- Job: leads leaking methane from a gas-tight box inside a robot to the open air over its roof.
- Datum: the underside of the box's lid, a 2 mm aluminium sheet.
- The roof's outside is 673 mm higher. Its hole, 48 mm across, holds a rubber sealing ring.
- A turned rain cowl sits on the top end, 730 mm above the datum. Its skirt hangs from 10 to 35 mm below that end.
- A 12 mm relief pipe runs up inside and leaves through the cowl.
- ECE R110 asks for at least 450 mm² of clear opening all the way.
- No pressure; rain, frost and vibration.
- 20 a year.

The clear area decides the bore, because the relief pipe takes part of it. A tube of 40 mm with 2 mm wall has a 36 mm bore, or 1,018 mm². Less 113 mm² for the pipe, 905 mm² stay open, twice what the rule asks. The outside still leaves 4 mm all round for rubber in the roof's hole.

The cowl closes the top end, so the gas leaves sideways through four 16 mm ports. Together they open 804 mm², the narrowest place on the way. They lie 22 mm below the end, behind the middle of the cowl's skirt, where rain doesn't reach them.

The tube is 6061 aluminium because it is welded gas-tight to an aluminium lid. It is cut to 730 mm, so its foot ends level with the lid's underside. Sawing and drilling are the only steps.

CAD program (CadQuery, mm):

```python
"""Vent stack. Its top is z = 0; the relief pipe rises inside it."""

import cadquery as cq

RAIL_H = 60
RAIL_Z = 570
RAIL_TOP = RAIL_Z + RAIL_H
DECK_T = 3
DECK_TOP = RAIL_TOP + DECK_T
BOX_SEAL = 2
GAS_BOX = (300, 155, 245)
STACK_D = 40
STACK_WALL = 2
STACK_TOP = 1610
STACK_PORT_D = 16

stack = (
    cq.Workplane("XY")
    .circle(STACK_D / 2)
    .circle(STACK_D / 2 - STACK_WALL)
    .extrude(DECK_TOP + GAS_BOX[2] + BOX_SEAL - STACK_TOP)
)

# Each drill crosses the stack and opens two opposite ports
drill = cq.Workplane("XZ", origin=(0, 0, -22)).circle(STACK_PORT_D / 2).extrude(STACK_D, both=True)
for angle in (45, 135):
    stack = stack.cut(drill.rotate((0, 0, 0), (0, 0, 1), angle))

result = stack
```
